Children carry a USB radio dongle loose in a school bag, and a cap has to protect its plug, stay on there, and still come off with a pull of 5 to 10 N. The steel plug shell is 12 x 4.5 mm and stands 12 mm out of a flat neck of 16.4 x 6.7 mm, which itself stands 1.2 mm out of a housing 18 mm wide and 7.5 mm high; the cap should continue the housing's outline. The cap will be pushed on and off thousands of times, and 20,000 are needed a year.

The grip has to come from the cap itself, as the plug is smooth steel where the bumps run, between the two small windows in one of its broad sides. ABS gives enough to spring, though it slackens under lasting strain, and one moulding can hold both guides and grip.

Outside it is 18 x 7.5 mm at the mouth, to match the housing, and 13.5 mm long. The pocket is 12.3 mm deep, so the mouth meets the neck before the plug touches the end.

Four inner ribs guide the plug, with 0.2 mm of play at each narrow side near the mouth. The two on the broad walls also carry a bump each, with its crest 3 to 5 mm from the mouth. There each bump bites 0.1 mm into the plug's space, and the walls, about 1.2 mm thick, bow outward to let it pass.

Ramps on both sides of the crest let the cap slide on and off, and also let the bumps strip off the mould's core without a slide. I estimate a pull of about 8 N, to be tested. The walls stay bowed as long as the cap is on, and over months ABS may lose a third of its force; that leaves about 5 N, the least allowed, so caps that have long sat on their plugs must be tested too.

The part in CadQuery (millimetres):

```python
"""Dongle cap."""

import math
import cadquery as cq

RIB = 1.2
DRAFT = 0.6
SLOPE = math.tan(math.radians(DRAFT))
SLIP = 0.2
DONGLE_W = 18
DONGLE_H = 7.5
CAP_L = 13.5
USB_A = (15, 12, 4.5)
CAP_BITE, CAP_BUMP = 0.1, (1.5, 3, 5, 6.5)  # the bump's foot, crest, crest and foot, from the cap's mouth
SIDES = (0, 180)  # the second of each pair is the first, turned half round the cap's axis


def rib(x0, x1, y0, y1, root, tip, slope=SLOPE):
    """A drafted block or pocket that has these sides at its tip."""
    grow = 2 * abs(tip - root) * slope
    return (
        cq.Workplane("XY", origin=((x0 + x1) / 2, (y0 + y1) / 2, root))
        .rect(x1 - x0 + grow, y1 - y0 + grow)
        .workplane(offset=tip - root)
        .rect(x1 - x0, y1 - y0)
        .loft(ruled=True)
    )


def make_dongle_cap():
    """The mouth is at z = 0. Four ribs guide the plug; two ramped bumps grip it near the mouth, where the broad walls give."""
    guide, crest = USB_A[2] / 2 + 0.03, USB_A[2] / 2 - CAP_BITE
    outline = cq.Sketch().rect(DONGLE_W, DONGLE_H).vertices().fillet(0.9)
    cap = (
        cq.Workplane("XY")
        .placeSketch(outline)
        .extrude(CAP_L, taper=DRAFT)
        .faces(">Z")
        .edges()
        .fillet(0.5)
        .cut(rib(RIB + 0.15 - DONGLE_W / 2, DONGLE_W / 2 - RIB - 0.15, RIB + 0.15 - DONGLE_H / 2, DONGLE_H / 2 - RIB - 0.15, 0, CAP_L - RIB))
    )
    side_rib = rib(USB_A[1] / 2 + SLIP, DONGLE_W / 2 - 0.7, -0.55, 0.55, CAP_L - RIB, 1)
    wall = DONGLE_H / 2 - 0.7
    grip = (
        cq.Workplane("YZ")
        .polyline([
            (wall, CAP_BUMP[0]), (wall, CAP_L - RIB), (guide, CAP_L - RIB), (guide + 0.06, CAP_BUMP[3]), (crest, CAP_BUMP[2]), (crest, CAP_BUMP[1]),
            (wall - 0.5, CAP_BUMP[0]),
        ])
        .close()
        .extrude(0.55, both=True)
    )
    for tool in (side_rib, grip):
        for angle in SIDES:
            cap = cap.union(tool.rotate((0, 0, 0), (0, 0, 1), angle))
    return cap


result = make_dongle_cap()
```
